- Job: spreads the load of a robot arm's round stand onto the carriage below it.
- Datum: centre of the carriage's flat top pad.
- Below: the pad is 440 mm square, with eight M16 threads at (±185, ±120) and (±120, ±185).
- Above: a mild steel tube, 305 mm outside and 8 mm thick, stands centred and becomes one piece with this part.
- Load: 2,200 N m of tilting at the drive's peak; once, in a crash, 44 kN at 152 mm, or 6.7 kN m, in any direction.
- The bolts must be reachable with a spanner from above.
- Oily workshop floor.
- 60 a year.

The bolt pattern and the tube leave a flat ring to design. I cut it by laser from S235, which welds well to the tube, and face and drill it after welding, when the heat has done its distorting.

In a crash the farthest bolt, 220 mm out, pulls 6.7 kN m x 220/194,500 mm² = 7.6 kN. It sits 68 mm outside the tube, so the plate bends with about 517 N m. Over a strip 100 mm wide and 24 mm thick that is 54 MPa, well within S235. The thickness serves stiffness more than strength.

The plate is 410 mm square with 12 mm corner radii. That leaves 20 mm from bolt centre to edge, enough for a 30 mm washer. The holes are 18 mm. A 200 mm hole in the middle, well inside the tube, saves 5.9 kg.

The part in CadQuery (millimetres):

```python
"""Pedestal foot."""

import cadquery as cq

CLEARANCE = {16: 18}
PEDESTAL = dict(foot=410, t=24, bore=200, bolts=(185, 120))
FOOT_BOLT = 16

PEDESTAL_BOLTS = [
    (sx * x, sy * y)
    for x, y in (PEDESTAL["bolts"], PEDESTAL["bolts"][::-1])
    for sx in (-1, 1)
    for sy in (-1, 1)
]
side = PEDESTAL["foot"]
t = PEDESTAL["t"]

result = (
    cq.Workplane("XY")
    .box(side, side, t, centered=(True, True, False))
    .edges("|Z")
    .fillet(12)
    # bolt holes
    .faces(">Z")
    .workplane(origin=(0, 0, t))
    .pushPoints(PEDESTAL_BOLTS)
    .hole(CLEARANCE[FOOT_BOLT])
    # lightening hole
    .faces(">Z")
    .workplane(origin=(0, 0, t))
    .hole(PEDESTAL["bore"])
)
```
